The chamber in which our wafer robot works stands on four legs above a steel table. Please design the leg.

From the table's top to the chamber's underside is 234 mm. The chamber is aluminium with vacuum inside; at each leg it has a blind M12 thread, 24 mm deep. The table is 16 mm thick, has a 13.5 mm hole under each leg, and can be reached from below. The chamber is lowered onto the table with its legs already on.

Around the leg's axis, the nearest chamber edge is 28 mm away, and at two of the legs a cut-out in the table begins at 25 mm. At one leg the cylinder of the pump's gate valve passes 24 mm from the axis.

Chamber, robot and pump weigh about 150 kg by estimate. If the legs do not all bear, two carry it: 150 × 9.81 / 2 = 740 N each. The robot's starts and stops must not make the chamber sway. We build ten machines a year, which makes 40 legs.

Strength hardly matters here: 740 N on a 40 mm bar is 0.6 MPa. Sway does, and bending stiffness grows with the fourth power of the diameter. A 30 mm leg would have (30/40)⁴ = 32 % of the stiffness. At 40 mm the leg still keeps 4 mm from the gate valve's cylinder, 5 mm from the table's cut-out and 8 mm from the chamber's edge.

It is turned from stainless steel 304 bar, which needs no coat. The body is 234 mm long, and its square shoulders set the chamber's height.

The upper end is an M12 stud, 18 mm long, so it cannot bottom in the 24 mm thread. A relief behind the thread lets the shoulder seat fully. Two milled flats, 38 mm apart, take a spanner, since the leg goes on first.

The lower end has an M12 thread 30 mm deep. After the chamber is lowered, a screw comes up through the table, and its clearance hole takes up errors in spacing.

The model, in build123d:

```python
"""Transfer leg, drawn upside down: the shoulder under the chamber is on z = 0 with the stud below it, and the table's end is on top."""

from build123d import *

PORT_THREAD, FACE_SEAL = 13.16, 14.3  # G1/4; 9/16-18 of the 1/4 face seal
PITCH = {3: 0.5, 4: 0.7, 5: 0.8, 6: 1, 8: 1.25, 10: 1.5, 12: 1.75, PORT_THREAD: 1.337, FACE_SEAL: 1.411, 16: 2, 18: 1, 20: 2.5, 22: 1, 25: 1.5, 30: 1.5}
PILLAR_FLATS = (10, 24)
FRAME_TOP = 820
TABLE_T = 16
TABLE_TOP = FRAME_TOP + TABLE_T
TRANSFER_Z = 1070
TRANSFER_LEG_D = 40
TRANSFER_LEG_THREAD = 12
ADD, CUT = Mode.ADD, Mode.SUBTRACT
MIDDLE = [(0, 0)]
WAY = {"X": (1, 0, 0), "Y": (0, 1, 0), "Z": (0, 0, 1)}


def plane(axis, level):
    return {"X": Plane.YZ.offset(level), "Y": Plane.XZ.offset(-level), "Z": Plane.XY.offset(level)}[axis]


def grid(us, vs):
    return [(u, v) for u in us for v in vs]


def both(size):
    return -size, size


def boss(d, start, end, at=MIDDLE, axis="Z", mode=ADD):
    with BuildSketch(plane(axis, start)) as sketch:
        with Locations(*at):
            Circle(d / 2)
    extrude(sketch.sketch, end - start, dir=WAY[axis], mode=mode)


def bore(d, start, end, at=MIDDLE, axis="Z"):
    boss(d, start, end, at, axis, CUT)


def pad(w, h, start, end, at=MIDDLE, axis="Z", r=0, mode=ADD):
    with BuildSketch(plane(axis, start)) as sketch:
        with Locations(*at):
            if 2 * r == min(w, h):
                SlotOverall(max(w, h), min(w, h), rotation=0 if w > h else 90)
            elif r:
                RectangleRounded(w, h, r)
            else:
                Rectangle(w, h)
    extrude(sketch.sketch, end - start, dir=WAY[axis], mode=mode)


def pocket(w, h, start, end, at=MIDDLE, axis="Z", r=0):
    pad(w, h, start, end, at, axis, r, CUT)


d = TRANSFER_LEG_D
length = TRANSFER_Z - TABLE_TOP
thread = TRANSFER_LEG_THREAD

pitch = PITCH[thread]
with BuildPart() as part:
    boss(d, 0, length)
    boss(thread - 1.5 * pitch, -2 * pitch, 0)
    boss(thread, -1.5 * thread, -2 * pitch)
    bore(thread, length - 2.5 * thread, length)
    pocket(4, d, *PILLAR_FLATS, grid(both(d / 2 + 1), [0]))

result = part.part
```
